- Two of these join the left and right track units of a cleaning robot and keep them parallel.
- Datum: the robot's middle. On each side a split clamp with a 30.1 mm bore grips the tube from 218 to 243 mm out.
- An end fitting sits in each end for good. Its 3 mm head ends at 385 mm.
- Two people lift the robot by its sides: 300 N on each side, 441 mm from the middle, shared by both tubes.
- The tubes lie in the open, in washing water, and the clamps may mark their surface.
- Yearly need: 200.

The clamps ask for a 30 mm tube, and the end fittings leave 2 x (385 - 3) = 764 mm of length. Wall and material are mine to choose.

Lifting bends the tube most at the clamp: 300 x (441 - 218) / 2 = 33.5 N m. With a 1.5 mm wall the section modulus is 912 mm³, so the stress is 37 MPa, far below what stainless 304 bears. Stiffness matters more, as the tracks must stay in line. Over the length between the clamps, each end tilts by about 0.16 degrees under this load. Aluminium of the same section would tilt nearly three times as far.

Stainless also needs no coating that the clamps could break. So the part is simply sawn from polished tube, with no holes; everything is held by clamping and by the ends. It is passivated after the end fittings are welded in.

The model, in OpenSCAD:

```openscad
// Cross tube.

$fn = 96;

TRACK_X = 317;
FRAME_HALF = 69;
OUTER_X = TRACK_X + FRAME_HALF;
TUBE_D = 30;
PLUG_HEAD = 3;
CROSS_TUBE_WALL = 1.5;
SHIM_T = 1;  // peeled or doubled until the tracks run parallel
TUBE_END = OUTER_X - SHIM_T;

eps = 0.01;


module ring(d, bore, z0, z1) {
    translate([0, 0, z0])
        difference() {
            cylinder(d = d, h = z1 - z0);
            translate([0, 0, -eps])
                cylinder(d = bore, h = z1 - z0 + 2 * eps);
        }
}


module cross_tube() {
    ring(TUBE_D, TUBE_D - 2 * CROSS_TUBE_WALL, PLUG_HEAD - TUBE_END, TUBE_END - PLUG_HEAD);
}


cross_tube();
```
